A round, lit sign hangs on the front of a kiosk. Its case has a flat back, a side wall and a front ring; this part is the side wall.

With the back's rear face as datum:

- The back is a disc 282 in diameter and 1.5 thick, and sits inside the wall.
- The front ring is 285 in diameter, 1.5 thick, and lies on the wall's front edge. It carries a 3 mm opal disc, bonded to its front with 1 mm foam tape.
- An LED module on the back reaches 7.5 forward. The opal disc needs at least 20 of air behind it, or the lamp shows as a bright patch.
- The whole sign may stand out 40 at most.
- No light may leak at the side.
- Indoors, seen from close by. 100 a year.

Spinning or pressing a round case would need a tool. A strip needs none: I laser cut it from 1.5 mm DC01, roll it to 285 mm outside and weld it shut. Its bore is then 282 mm, which locates the back disc.

The strip's length is π × 283.5 mm, less 0.4 mm for the weld gap, about 890 mm. The weld is dressed flush before powder coating, so that no light or line shows at the side.

For the width I take 30 mm. With the front ring and the tape on top, the opal's inner face lies 32.5 mm from the datum, 25 mm in front of the LEDs. The complete sign stands out 35.5 mm, inside the limit.

There are no holes or flanges. The lead enters through the back, and the back and the front ring are welded to the plain band.

The part in CadQuery (millimetres):

```python
"""Sign band."""

import cadquery as cq

R = 142.5
DEEP = 30
BOX_T = 1.5

band = cq.Workplane("XY").circle(R).circle(R - BOX_T).extrude(DEEP)
seam = cq.Workplane("XY").box(R + BOX_T, 0.4, DEEP, centered=(False, True, False))  # weld seam

result = band.cut(seam)
```
